The oil tank of a welding positioner is a box of 3 mm sheet, 400 by 450 mm outside, and needs a stiff top edge to which its lid can be screwed and sealed. The lid has the same outline, is 10 mm thick, and carries an upright motor and pump of about 40 kg. Pump, filter and pipes hang through the opening, and reach up to 160 mm from the middle across the short way and 185 mm along the long way. A flat rubber gasket 11 mm wide makes the seal, and M8 screws hold the lid. No oil may creep out past the screws. Forty a year.

Sheet of 3 mm can neither hold threads nor keep a gasket flat, so the top edge becomes a solid frame of S235, plasma-cut in one piece and welded to the walls.

It is 35 mm wide. The opening is then 330 by 380 mm, which clears the hanging parts by 5 mm, and the width holds a row of screws with the gasket inside it. The screws sit 13 mm from the outer edge; the gasket starts at 23 mm, so oil meets the seal before it meets a thread.

The frame is 20 mm thick, so the ten M8 threads can be blind: 12 mm of thread in a 15 mm hole leaves 5 mm of steel below, and nothing leaks from inside. The screws are at most 187 mm apart, for an even squeeze under the 10 mm lid. The threads are cut after welding, when the frame has stopped moving.

CAD program (CadQuery, mm):

```python
"""Tank rim."""

import cadquery as cq

SIDES = (-1, 1)
TANK = (400, 450)
TANK_WALL = 3
RIM_W = 35
RIM_T = 20
RIM_SCREWS_IN, RIM_TAP = 13, (12, 15)  # blind threads, outside the gasket
LID_HOLES = [(i * (TANK[0] / 2 - RIM_SCREWS_IN), j * (TANK[1] / 2 - RIM_SCREWS_IN)) for i, row in ((-1, (-1, -0.4, 0.4, 1)), (0, SIDES), (1, (-1, -0.4, 0.4, 1))) for j in row]


def flat_frame(size, inset, width, t, radius):
    """A frame whose outer edge lies this far inside a rectangle."""
    opening = (
        cq.Workplane("XY")
        .rect(size[0] - 2 * (inset + width), size[1] - 2 * (inset + width))
        .extrude(t)
        .edges("|Z")
        .fillet(6)
    )
    return (
        cq.Workplane("XY")
        .rect(size[0] - 2 * inset, size[1] - 2 * inset)
        .extrude(t)
        .edges("|Z")
        .fillet(radius)
        .cut(opening)
    )


rim = (
    flat_frame(TANK, 0, RIM_W, RIM_T, TANK_WALL)
    .faces(">Z")
    .workplane(origin=(0, 0, RIM_T))
    .pushPoints(LID_HOLES)
    .cboreHole(2 * 3.4, 2 * 4, RIM_TAP[0], depth=RIM_TAP[1])
)

result = rim
```
